Each valve has two microswitches whose trip points the fitter sets by hand. Design the carrier that holds one of them on the housing's flat front; 600 are needed a year.

Take the middle between the switch's two mounting holes as datum. They lie 9.5 apart on a vertical line. The case is 19.8 high and 6.4 thick, and reaches 7.3 to one side of that line and 2.9 to the other. Two M2 x 10 screws pass through it and must find their thread in the carrier. Behind them the housing has pockets 5 across and 2.5 deep. Two M3 threads in the housing lie on the same line, 29.5 apart, one 14.75 above the datum and one 14.75 below.

The switch must shift at least 1 mm to either side, square to that line, and then stay put. A cover leaves 18.25 of height below the datum and 19.25 above it. The lever's force is a few newtons, in a dry room.

Threads for M2 screws need a few turns of metal. Stainless sheet of 2.28 mm gives 2.28 / 0.4 = 5.7 turns, so the carrier can be a flat laser-cut plate with two tapped holes and no bends. The M2 screws stand 1.3 out behind, inside the housing's pockets.

Two slots, 6 long and 3.4 wide, take the M3 screws and let the plate move 1.5 to either side. They lie 29.5 apart, so the screw heads stay clear of the switch's case and can be loosened with the switch in place.

The plate is 36 high to fit the cover and 10.5 wide, about as wide as the switch. Its corners are rounded to 0.5.

CAD program (build123d, mm):

```python
"""Switch plate."""

from build123d import *

EDGE = 0.5  # corner radius
CLEAR = {2.5: 2.9, 3: 3.4, 4: 4.5, 5: 5.2, 6: 6.6}
PLATE_W, PLATE_H, PLATE_T, PLATE_PITCH, PLATE_SLOT = 10.5, 36, 2.28, 29.5, 6
SW_PITCH = 9.5  # between the mounting holes

with BuildPart() as plate:
    with BuildSketch():
        RectangleRounded(PLATE_W, PLATE_H, EDGE)
        with GridLocations(0, PLATE_PITCH, 1, 2):
            SlotOverall(PLATE_SLOT, CLEAR[3], mode=Mode.SUBTRACT)  # to set the trip point
        with GridLocations(0, SW_PITCH, 1, 2):
            Circle(1, mode=Mode.SUBTRACT)  # M2
    extrude(amount=PLATE_T)

result = plate.part
```
